This lane makes one of the sorting decisions in our bracket feeder. U-shaped brackets, 40 × 17 × 14 mm, arrive in single file. Those with the open side down must ride on; the others must drop outward into a pan. The legs are 13.8 mm apart inside.

The lane's circle is centred on (4.5, −2.3) from the bowl's axis. Angles are about that centre, anticlockwise from +x; heights are from the bench. Feed is clockwise.

- A ramp delivers the brackets at 22°, radius 226, 355.7 high. Its end there is welded to the lane.
- An upright 304 strip, 1.9 thick, supports the lane from below between the brackets' legs. Its outer radius is 227.2, and its top falls from 350.7 at −6.2° to 347.9 at −40°.
- At −42.5° the brackets drop to a plate about 22 mm below.

Shaking is ±0.48 mm at 95 Hz, in a dry room. Make 120 a year.

Only a bracket with its open side down can straddle a narrow strip, so the width does the sorting. At 9.5 mm the strip is 4.3 mm narrower than the gap between the legs. Over a bracket's 40 mm its curve takes up to 0.9 mm of that, which leaves about 3.4 mm of play. A bracket lying any other way has nothing to hook on. The strip falls outward at 10°, and the shaking slides such a bracket off into the pan, while one that sits astride is held by its inner leg.

Along the feed the ledge falls 30 mm a turn, 5.4 mm over its 64.5°, which matches the support's top edge. It starts 0.6 mm below the ramp, so no edge faces the brackets. The support runs centrally under it and stops 2.5° before the end, so only about 10 mm is free there. Ahead of the support the first 28.2°, 111 mm, has nothing under it, and the weld to the ramp holds its front end. Left free, that length would ring at about 120 Hz, too near the 95 Hz of the shaking.

The ledge is 1.9 mm 304 strip, rolled on edge to a banked, falling curve and TIG welded to the support and to the ramp's end. Rolled in one length, it has no joint for a leg to catch on.

The model, in CadQuery:

```python
"""Outer ledge. Face-down parts ride astride it; the others slide off its bank into the pan.

The Z axis runs through the lane's centre. The ledge is drawn from +X, its upper outer edge starting at z = 0;
in place it is turned to start at 22 degrees and raised by 354.3.
"""

import math
import cadquery as cq

SHEET = 1.9
LEDGE_R, LEDGE_W, LEDGE_BANK, LEDGE_PITCH, LEDGE_ANGLES = 231, 9.5, 10, -30, (22, -42.5)

bank = math.radians(LEDGE_BANK)
sweep_angle = LEDGE_ANGLES[0] - LEDGE_ANGLES[1]
middle = LEDGE_R - (LEDGE_W * math.cos(bank) + SHEET * math.sin(bank)) / 2

# Runs clockwise round the axis, falling by the pitch
path = cq.Wire.makeHelix(
    abs(LEDGE_PITCH), abs(LEDGE_PITCH) * sweep_angle / 360, middle
).rotate(cq.Vector(0, 0, 0), cq.Vector(1, 0, 0), 180)

strip = (
    cq.Workplane("XZ", origin=(LEDGE_R, 0, 0))
    .transformed(rotate=(0, 0, -LEDGE_BANK))
    .moveTo(-LEDGE_W / 2, -SHEET / 2)
    .rect(LEDGE_W, SHEET)
    .sweep(cq.Workplane(obj=path), isFrenet=True)
)

result = strip
```
